400 a year: the closing disc of a high-vacuum valve. Its lower face is the datum, and it lands on a flat steel seat with a 22 mm bore, flat out to 36 mm. 

It carries an O-ring, 23.39 mm inside and 3.53 mm thick, which must not be pulled out on opening or trap gas behind it. The metal face is the stop.

A thin-leaf bellows, 32 mm outside and 20 mm inside, joins gas-tight 7.3 mm above the datum. Inside it, the drive stem's foot is 9.9 mm across and 8.5 mm long, with a 3.5 mm pad as its tip, 5 mm above the datum. It must be free to swivel. Its groove, 2.4 mm wide on a 5.7 mm core, is centred 9.2 mm up, for pulling by two 2 mm spring pins, 14 mm long.

The stem pushes with 510 N, at worst 2.6 kN. After 16 mm of lift, a fixed sleeve ends 13.5 mm above the datum. Bake: 150 °C.

The ring has to stay in when the seat sticks to it, so its groove is a dovetail: 2.9 mm at the mouth, 66° flanks, 2.8 mm deep. With the face on metal the ring is squeezed 21%. The lips are rounded to 0.25 mm so they don't cut it.

Gas would be trapped in both undercuts. A 1 mm hole from the face vents the inner one and another from the rim vents the outer one, so both lips stay whole.

The disc is 34.5 mm across. On its back, a lip thinning from 1.2 to 0.3 mm suits the bellows' leaf for welding. An 18 mm boss stands inside the bellows and ends at 12.5 mm, 1 mm below the sleeve when open. Its 10 mm socket takes the foot, and the pins pass through it 4 mm either side of the axis.

The socket leaves a 5 mm floor. At 2.6 kN the 3.5 mm pad shears it at 47 MPa, but may dent it at 270 MPa.

Turned from 304L and cross-drilled.

The part in CadQuery (millimetres):

```python
"""Poppet."""

import math
import cadquery as cq

EDGE = 0.5  # chamfer on the rims of disc and boss
BREAK = 0.3  # chamfer on the socket's mouth
CF_D = 54
LOW_PORT = 20.5
SEAT_H = 41
BELLOWS_OD = 32
LIP_T, LIP_ROOT, LIP_NECK_D, LIP_NECK_H = 0.3, 1.2, 29, 2  # tapered weld lip for the bellows
POPPET_D, POPPET_T, BOSS_D, BOSS_H = 34.5, 5, 18, 12.5
SEAT_RING_ID, SEAT_CORD = 23.39, 3.53  # AS568-213
DOVETAIL_MOUTH, DOVETAIL_DEPTH, DOVETAIL_ANGLE = 2.9, 2.8, 66  # squeezes it 21%
DOVETAIL_ROUND, DOVETAIL_HEEL = 0.25, 0.5  # radius of the lips, and upright wall at the floor
DOVETAIL_R = (SEAT_RING_ID + SEAT_CORD) / 2
DOVETAIL_ROOT = DOVETAIL_MOUTH + 2 * (DOVETAIL_DEPTH - DOVETAIL_HEEL) / math.tan(math.radians(DOVETAIL_ANGLE))
TRACK_R, TRACK_W, TRACK_DEPTH = 12.7, 1.6, 2.9  # clears the turning tool; the ring seals outside it
BLEED_D, BLEED_R, BLEED_DEPTH, BLEED_H = 1, 10.8, 2.6, 2.1  # holes from face and rim vent the groove on both sides of the ring
POPPET_BACK = POPPET_T + LIP_NECK_H + LIP_T
FOOT_D = 10
SOCKET_DEPTH = 7.5
SWIVEL_D = 2
SWIVEL_R = 4
SWIVEL_H = 4.2
Z_BODY = CF_D / 2 - LOW_PORT
Z_SEAT = Z_BODY + SEAT_H
Z_STEM = Z_SEAT + BOSS_H - SOCKET_DEPTH
BOSS_PIN_H = Z_STEM + SWIVEL_H - Z_SEAT

poppet = (
    cq.Workplane("XZ")
    .polyline([
        (0, 0),
        (POPPET_D / 2, 0),
        (POPPET_D / 2, POPPET_T),
        (LIP_NECK_D / 2, POPPET_T),
        # a rim that thins outward to suit the bellows' leaf
        (LIP_NECK_D / 2, POPPET_BACK - LIP_ROOT),
        (BELLOWS_OD / 2, POPPET_BACK - LIP_T),
        (BELLOWS_OD / 2, POPPET_BACK),
        (BOSS_D / 2, POPPET_BACK),
        (BOSS_D / 2, BOSS_H),
        (FOOT_D / 2, BOSS_H),
        (FOOT_D / 2, BOSS_H - SOCKET_DEPTH),
        (0, BOSS_H - SOCKET_DEPTH),
    ])
    .close()
    .revolve(360, (0, 0, 0), (0, 1, 0))
)
poppet = poppet.faces("<Z").edges().chamfer(EDGE)
poppet = poppet.faces(">Z").edges(cq.selectors.RadiusNthSelector(-1)).chamfer(EDGE)
poppet = poppet.faces(">Z").edges(cq.selectors.RadiusNthSelector(0)).chamfer(BREAK)

# traps the O-ring
flank = (DOVETAIL_MOUTH / 2, 0), (DOVETAIL_ROOT / 2, DOVETAIL_DEPTH - DOVETAIL_HEEL), (DOVETAIL_ROOT / 2, DOVETAIL_DEPTH)
dovetail = (
    cq.Workplane("XZ")
    .polyline([(DOVETAIL_R + side * r, z) for side in (1, -1) for r, z in flank[::side]])
    .close()
    .revolve(360, (0, 0, 0), (0, 1, 0))
)
track = (
    cq.Workplane("XZ")
    .moveTo(TRACK_R, DOVETAIL_DEPTH)
    .rect(TRACK_W, 2 * (TRACK_DEPTH - DOVETAIL_DEPTH))
    .revolve(360, (0, 0, 0), (0, 1, 0))
)
poppet = poppet.cut(dovetail.union(track))
poppet = (
    poppet.faces("<Z")
    .edges()
    .filter(lambda e: abs(abs(e.radius() - DOVETAIL_R) - DOVETAIL_MOUTH / 2) < 1e-3)
    .fillet(DOVETAIL_ROUND)
)

face_bleed = cq.Workplane("XY", origin=(0, -BLEED_R, 0)).circle(BLEED_D / 2).extrude(BLEED_DEPTH)
rim_bleed = cq.Workplane("XZ", origin=(0, -DOVETAIL_R, BLEED_H)).circle(BLEED_D / 2).extrude(POPPET_D)
swivel_pins = (
    cq.Workplane("XZ")
    .pushPoints([(SWIVEL_R, BOSS_PIN_H), (-SWIVEL_R, BOSS_PIN_H)])
    .circle(SWIVEL_D / 2)
    .extrude(BOSS_D, both=True)
)

result = poppet.cut(face_bleed).cut(rim_bleed).cut(swivel_pins)
```
